Four of these hang a control enclosure on a wall, so we need 800 a year. The fitter must reach the M8 anchor from the front, beyond the box's end, and wash water has to run down behind the box.

Datum is the box's rear top edge. An M8 bolt sticks 14.5 out of the back, 20 below that edge and 20 in from the box's side. Its flange nut is 17.9 across. The wall is 20 behind the box. Nothing may stand out past the box's side, and the part must not turn about its one bolt while the box is being hung.

Box and contents weigh 24 kg. On an uneven wall two of the four may carry it all, 118 N each.

The anchor and the bolt lie in planes 20 apart, so the lug is a crank: one leg down behind the box, a web outwards, one leg up against the wall. It is 304, 2.66 thick, laser cut and folded on the brake.

The load acts across a 17.3 offset: 118 N gives 2.04 N m. The weakest section, across the 8.4 bolt hole, is 11.1 x 2.66 and sees about 156 MPa. The steel yields at about 210.

Two 5 wide tabs beside the bolt leg reach 2.5 over the box's end with 0.5 play, which stops the lug turning. At 35 wide it stays 2.5 inside the box's side. The wall leg rises 55, and its slot, 11 x 16 and centred 35.5 above the box, lets an M8 anchor be slightly out of place.

The model, in build123d:

```python
"""Lug. Cranked lug; its origin lies on the box's rear top edge."""

from build123d import *

SHEET = 1.52
LUG_SHEET = 2.66
LUG_W, LUG_RISE, LUG_CORNER = 35, 55, 5
WALL_GAP = 20
LUG_SLOT, LUG_SLOT_R, LUG_SLOT_Z = (11, 16), 3, 35.5  # for M8 or M10 anchors
LUG_TAB_W, LUG_TAB_LAP, LUG_TAB_PLAY = 5, 2.5, 0.5  # two tabs reach over the box and keep the lug from turning
LUG_LEG_W, LUG_LEG_L, LUG_RELIEF = 19.5, 33, 8  # leg behind the box
LUG_INSET = 20  # bolt from the box's side and end
M8_CLOSE = 8.4
UP = (Align.CENTER, Align.CENTER, Align.MIN)


def folded(midline, thickness=SHEET):
    """Section of a sheet that is folded along the corners of its midline."""
    with BuildSketch() as section:
        with BuildLine():
            FilletPolyline(*midline, radius=1.5 * thickness)
        trace(line_width=thickness)
    return section.sketch


mid = LUG_SHEET / 2
web_z = LUG_TAB_PLAY + mid
wall_leg = [(WALL_GAP - mid, LUG_RISE), (WALL_GAP - mid, web_z)]
with BuildPart() as lug:
    with BuildSketch(Plane.YZ):
        add(folded([*wall_leg, (-LUG_TAB_LAP, web_z)], LUG_SHEET))
    extrude(amount=LUG_W / 2, both=True)
    chamfer(lug.edges().filter_by(Axis.Y).group_by(Axis.Z)[-1], LUG_CORNER)
    Box(LUG_W - 2 * LUG_TAB_W, 2 * LUG_RELIEF, LUG_RISE, align=UP, mode=Mode.SUBTRACT)  # frees the tabs
    with BuildSketch(Plane.YZ):
        add(folded([(WALL_GAP / 2, web_z), (mid, web_z), (mid, -LUG_LEG_L)], LUG_SHEET))
    extrude(amount=LUG_LEG_W / 2, both=True)
    with BuildSketch(Plane.XZ):
        with Locations((0, LUG_SLOT_Z)):
            RectangleRounded(*LUG_SLOT, LUG_SLOT_R)
        with Locations((0, -LUG_INSET)):
            Circle(M8_CLOSE / 2)
    extrude(amount=-WALL_GAP, mode=Mode.SUBTRACT)

result = lug.part
```
